Design the blade for the counter-clockwise rotors (seen from above) of a spraying drone. Two blades make a rotor, and they fold for transport.

- Pivot: an 8 mm shoulder screw, 32 from the shaft's axis and parallel to it.
- The root swings between two flat plates 6.3 apart, with a 0.5 PTFE washer on each side.
- Next rotor's shaft: 868 away in plan, with the same size of propeller; the discs may not overlap.
- Lift for each blade: 40 N at 2,500 rpm in hover, 66 N at 3,200 rpm.
- The motor gives 3.5 N m for good and 6 N m at peak, for both blades together.
- Fixed pitch. Spray, dust, sun, and the odd crop stem.
- 48,000 a year, sold as spares too; blades must match in weight.

At this number a moulded blade repeats its weight and shape best. The glass in PA6-GF30 adds stiffness, and it stands a knock.

The tip runs at 419 from the shaft, which leaves 30 mm between discs. Pitch is 229 a turn: the twist follows that helix from about radius 150 outward and flattens toward the root. Chord peaks at 76 there and narrows to 16 at the tip, with 6 % camber. Thickness stays at about 5 or less, which curbs sinks and voids, and the trailing edge is 0.8 so that it fills. The root still freezes long after the 1.7 tip, so the gate belongs at the root, where it can feed the thick end, and the first mouldings must be measured for warp.

Pull at 3,200 rpm is 0.019 kg m x (335 rad/s)² = 2.1 kN. The root, 36 wide and 5.3 thick, takes 2,100 / (27.8 x 5.3) = 14 MPa beside its 8.2 hole and 50 MPa of bearing pressure on the screw. That pull also straightens the blade against lift, which relieves bending at the root. Thrust and strength need a whirl test.

The part in CadQuery (millimetres):

```python
"""CCW propeller blade. The origin is on the pivot's axis, halfway through the root; the shaft's axis is at x = -32, and z points up."""

import cadquery as cq
from math import atan, cos, pi, sin, sqrt

PROP_R, PROP_PITCH, CAMBER = 419, 229, 0.06  # 80 N at 2,500 rpm in loaded hover, 132 N at 3,200
PIVOT_R = 32
PIVOT_D = 8
BLADE_ROOT = 5.3
BLADE_ROOT_W = 36
BLADE_ROWS = (  # radius, chord, thickness, share of the pitch angle
    (44, 32, 4.8, 0), (58, 36, 5, 0.12), (85, 50, 5, 0.6), (115, 67, 5, 0.95), (150, 76, 4.9, 1), (195, 72, 4.6, 1),
    (245, 65, 4.2, 1), (295, 56, 3.6, 1), (345, 47, 3, 1), (385, 38, 2.5, 1), (408, 28, 2.1, 1), (PROP_R, 16, 1.7, 1))
ALONG_X = (1, 0, 0)


def blade_plane(radius, share):
    """The plane of a blade section: x along the chord toward the leading edge."""
    angle = share * atan(PROP_PITCH / (2 * pi * radius))
    return cq.Plane((radius - PIVOT_R, 0, 0), (0, cos(angle), sin(angle)), ALONG_X)


def blade_section(radius, chord, thickness, share):
    lead = chord * (0.5 - 0.14 * share)
    upper, lower = [], []
    for u in (0.012, 0.05, 0.14, 0.3, 0.5, 0.75, 1):  # NACA four-digit thickness on a parabolic camber, trailing edge 0.8
        half = 5 * thickness * (0.2969 * sqrt(u) - 0.126 * u - 0.3516 * u ** 2 + 0.2843 * u ** 3 - 0.1036 * u ** 4) + 0.4 * u
        camber = 4 * CAMBER * share * chord * u * (1 - u)
        upper.append((lead - u * chord, camber + half))
        lower.append((lead - u * chord, camber - half))
    return (
        cq.Workplane(blade_plane(radius, share))
        .spline([*reversed(lower), (lead, 0), *upper], parameters=list(range(15)))
        .close()
        .val()
    )


def make_ccw_blade():
    blade = cq.Workplane(obj=cq.Solid.makeLoft([blade_section(*row) for row in BLADE_ROWS]))
    root = (
        cq.Workplane("XY", origin=(4, 0, 0))
        .placeSketch(cq.Sketch().rect(38, BLADE_ROOT_W).vertices().fillet(14))
        .extrude(BLADE_ROOT / 2, taper=1)
        .mirror("XY", union=True)
    )
    pivot_hole = cq.Workplane("XY").circle((PIVOT_D + 0.2) / 2).extrude(5, both=True)
    return blade.union(root).cut(pivot_hole)


result = make_ccw_blade()
```
